A small motor stands face down on a 2 mm board in a toy and shakes sideways with 2.5 N, 100 times a second; this piece fills the 0.5 mm between them and holds the motor, so that its locating boss doesn't wear the board. About the shaft's axis, the motor's face is a 20 mm circle cut to 15 mm across two flats, with a 1 mm rounded edge and a 6 mm boss in the middle, and the board has a 3 mm wide slot from the boss's hole toward one flat. It goes onto the motor at the factory, 50,000 times a year, and a child then presses the motor down without tools or wet glue.

It has to stick on both faces, give a little and be 0.5 mm thick, which describes double-sided foam tape. A steel-rule die cuts it, and a slit liner stays on the lower face until the child peels it.

The outline follows the motor's face 1 mm inside its edge: an 18 mm circle cut to 13 mm across the flats. All of it then lies on the flat part of the face, and none on the rounded edge where it couldn't stick.

The hole is 6.4 mm, 0.2 mm clear of the boss all round, so the pad slips over it without rucking.

That leaves about 180 mm², of which some 170 mm² meets board once the slot is taken off. The shake is then 2.5 / 170 = 0.015 MPa in shear, a light load for foam tape. The boss is left to locate the motor.

CAD program (build123d, mm):

```python
"""Motor pad. Double-sided foam tape between the can's face and the deck. It takes the 2.5 N of shake, and the boss only locates"""

from build123d import *

MOTOR_D = 20
MOTOR_FLATS = 15
FRONT_BOSS_D = 6
CAN_R = 1
MOTOR_PAD_T, MOTOR_PAD_PLAY = 0.5, 0.2


def motor_section(wall=0):
    with BuildSketch(mode=Mode.PRIVATE) as section:
        Circle(MOTOR_D / 2 - wall)
        Rectangle(MOTOR_D, MOTOR_FLATS - 2 * wall, mode=Mode.INTERSECT)
    return section.sketch


face = motor_section(CAN_R)
with BuildPart() as pad:
    with BuildSketch():
        add(face)
        Circle(FRONT_BOSS_D / 2 + MOTOR_PAD_PLAY, mode=Mode.SUBTRACT)
    extrude(amount=MOTOR_PAD_T)

result = pad.part
```
